Inside a bench instrument, this part carries the thermal stack and electrics and joins them to protective earth; 1,500 a year. Datum: centreline at bench level, y rearward. It stands on a plastic floor at z 38.8, held by M4 screws at x ±86, y −36 and 130. A heat sink base, 150 mm wide from y −26 to 132, rests at z 156 on M4 screws at x ±68.5, y −16 and 118; its fins hang 44 mm down over a width of 115.4 mm, and their air, blown by a fan below, leaves rearward. The sink passes down up to 200 N. A 0.98 kg power supply fits on the left with M4 holes at y −47.5 and 102.5, z 82 and 132. A circuit board fits on the right with M3 points at y −42, 82 and 157, z 51 and 141; its USB-A socket faces rearward at x 88.8, z 66. At the rear, near y 170, a mains inlet snaps into a 27.5 x 47.5 mm opening in a panel 1.5 mm thick, and the housing screws on at x ±91, z 143. The mains earth wire ends on an M4 stud pressed into the left wall at y 148, z 90.

One folded sheet can do all of this. The mains inlet's snaps need 1.5 mm, so the whole chassis is 1.5 mm galvanised steel, laser-cut and bent; 1,500 a year doesn't repay press tools of this size.

The section is a hat, 154 mm wide and 117 mm high. Its top takes the sink and its upright walls carry the load straight down to 16 mm flanges on the floor. The walls also serve as mounting faces for supply and board.

A 120 x 160 mm opening lets the fins through and leaves the sink's base 15 mm of bearing on each side. The top runs on at the rear and folds down into a panel 212 mm wide. Thirteen slots of 8 x 44 mm there release the sink's air, about 4,500 mm², and six more serve the supply.

A 110 x 32 mm slot in the right wall lets the fan draw air past the board. The floor and housing screws get holes for press nuts, since sheet this thin holds no useful M4 thread.

The model, in FreeCAD:

```python
"""Chassis."""

import math
import FreeCAD as App
import Part
from FreeCAD import Vector


def both(*spots): return [(s * x, y) for x, y in spots for s in (1, -1)]


WALL = 2.8
MID = 42
FLOOR, BASE_RIM = 36, 42
REAR_SCREWS = both((91, 143))
SINK_TOP = 168
SINK_BASE = 12
SINK_Y = (-26, 132)
BOARD_T = 1.6
SINK_SCREWS = both((68.5, -58), (68.5, 76))
SHEET = 1.5
CHASSIS_HALF = 77
CHASSIS_FRONT = -58
PANEL_Y = 169.8
PANEL_HALF = 106
CHASSIS_Z, CHASSIS_TOP = FLOOR + WALL, SINK_TOP - SINK_BASE
CHASSIS_SCREWS = both((86, -36), (86, 130))
DUCT_HALF = 62
SUPPLY_AT = (27.5, 107)
SUPPLY_HOLES = both((75, -25), (75, 25))
MAIN_AT = (60, 96)
STANDOFF_L = 8
MAIN_HOLES = [(x, y) for x in (-102, 22, 97) for y in (-45, 45)]
INLET_AT, USB_Z, EARTH_AT = (-30, 74), 66, (148, 90)

XZ = App.Rotation(Vector(1, 0, 0), 90)  # normal -y
YZ = App.Rotation(Vector(1, 1, 1), 120)  # normal +x


def placed(shape, plane, offset):
    """A shape drawn on XY, moved to a plane at offset along its normal."""
    return shape.transformed(App.Placement(plane.multVec(Vector(0, 0, offset)), plane).toMatrix())


def rounded(at, w, h, r, depth):
    """A block w by h, centred on at, with its upright edges rounded."""
    block = Part.makeBox(w, h, depth, Vector(at[0] - w / 2, at[1] - h / 2, 0))
    return block.makeFillet(r, [e for e in block.Edges if e.BoundBox.ZLength > depth / 2])


def slot(at, length, width, depth, angle=0):
    """A block with round ends, given by its overall length."""
    r = width / 2
    x = length / 2 - r
    outline = Part.Wire([
        Part.makeLine(Vector(-x, -r, 0), Vector(x, -r, 0)),
        Part.Arc(Vector(x, -r, 0), Vector(x + r, 0, 0), Vector(x, r, 0)).toShape(),
        Part.makeLine(Vector(x, r, 0), Vector(-x, r, 0)),
        Part.Arc(Vector(-x, r, 0), Vector(-x - r, 0, 0), Vector(-x, -r, 0)).toShape(),
    ])
    block = Part.Face(outline).extrude(Vector(0, 0, depth))
    return block.transformed(App.Placement(Vector(*at), App.Rotation(Vector(0, 0, 1), angle)).toMatrix())


def hole(at, r, depth):
    return Part.makeCylinder(r, depth, Vector(*at))


def folded(plane, points, t, start, end):
    """Sheet t thick, bent along the middle line through points with an inner radius of t."""
    points = [Vector(*p) for p in points]
    normals = [Vector(0, 0, 1).cross(b - a).normalize() for a, b in zip(points, points[1:])]
    mitres = [(a + b) * (t / 2 / (1 + a.dot(b))) for a, b in zip(normals[:1] + normals, normals + normals[-1:])]
    outline = [p - m for p, m in zip(points, mitres)] + [p + m for p, m in zip(points, mitres)][::-1]
    sheet = Part.Face(Part.makePolygon(outline + outline[:1])).extrude(Vector(0, 0, end - start))
    middle = Vector(0, 0, (end - start) / 2)
    for s, r in ((1, t), (-1, 2 * t)):
        corners = [p + m * math.copysign(1, s * a.cross(b).z) + middle
                   for p, m, a, b in zip(points[1:], mitres[1:], normals, normals[1:])]
        sheet = sheet.makeFillet(r, [e for e in sheet.Edges
                                     if any(e.CenterOfMass.distanceToPoint(c) < 0.01 for c in corners)])
    return placed(sheet, plane, start)


def hat(top, half, foot, brim, t, y0, y1):
    """A channel with both edges bent outward, given by its outer sizes; top and foot are its middle planes."""
    x = half - t / 2
    return folded(XZ, [(-brim, foot), (-x, foot), (-x, top), (x, top), (x, foot), (brim, foot)], t, -y1, -y0)


SUPPLY_SCREWS = [(SUPPLY_AT[0] + y, SUPPLY_AT[1] + z) for y, z in SUPPLY_HOLES]
BOARD_SCREWS = [(MAIN_AT[0] + y, MAIN_AT[1] + z) for y, z in MAIN_HOLES]
BOARD_X = CHASSIS_HALF - SHEET + STANDOFF_L
INLET_CUT = (27.5, 47.5)

end, neck = PANEL_Y - 3 * SHEET, CHASSIS_HALF - 2 * SHEET - 1.5
channel = hat(CHASSIS_TOP - SHEET / 2, CHASSIS_HALF, CHASSIS_Z + SHEET / 2, CHASSIS_SCREWS[0][0] + 7, SHEET, CHASSIS_FRONT, end)
flap = folded(YZ, [(end, CHASSIS_TOP - SHEET / 2), (PANEL_Y - SHEET / 2, CHASSIS_TOP - SHEET / 2), (PANEL_Y - SHEET / 2, 140)], SHEET, -neck, neck)

# rear panel
panel_h = CHASSIS_TOP - BASE_RIM - 7
panel = placed(rounded((0, BASE_RIM + 0.5 + panel_h / 2), 2 * PANEL_HALF, panel_h, 4, SHEET), XZ, -PANEL_Y)
chassis = channel.fuse(flap).fuse(panel).removeSplitter()

cuts = [rounded((9.6 * i, 127.5), 8, 44, 2, SHEET) for i in range(-6, 7)]  # the sink's exhaust
cuts += [slot((-89 + 7 * i, 82 + 18 * j), 33, 5, SHEET, 90) for i in (-1, 0, 1) for j in (-1, 1)]  # the supply's exhaust
cuts.append(rounded(INLET_AT, *INLET_CUT, 1, SHEET))  # IEC 60320 C14 with switch
cuts.append(rounded((BOARD_X + BOARD_T + 3.7, USB_Z), 9, 16.5, 1, SHEET))  # USB-A
cuts += [hole(p, 2.7, SHEET) for p in REAR_SCREWS]
chassis = chassis.cut([placed(c, XZ, -PANEL_Y) for c in cuts])

depth = CHASSIS_TOP - CHASSIS_Z
cuts = [rounded((0, sum(SINK_Y) / 2), 2 * DUCT_HALF - 4, SINK_Y[1] - SINK_Y[0] + 2, 1, depth)]
cuts += [hole((x, MID + y), 2.25, depth) for x, y in SINK_SCREWS]
cuts += [hole(p, 2.7, depth) for p in CHASSIS_SCREWS]
chassis = chassis.cut([c.translated(Vector(0, 0, CHASSIS_Z)) for c in cuts])

cuts = [hole(p, 4.5 / 2, SHEET) for p in SUPPLY_SCREWS] + [hole(EARTH_AT, 4 / 2, SHEET)]
chassis = chassis.cut([placed(c, YZ, -CHASSIS_HALF) for c in cuts])

cuts = [hole(p, 4.2 / 2, SHEET) for p in BOARD_SCREWS]
cuts.append(slot((28, 76), 110, 32, SHEET))  # the fan draws air past the main board
chassis = chassis.cut([placed(c, YZ, CHASSIS_HALF - SHEET) for c in cuts])

result = chassis
Part.show(result)
```
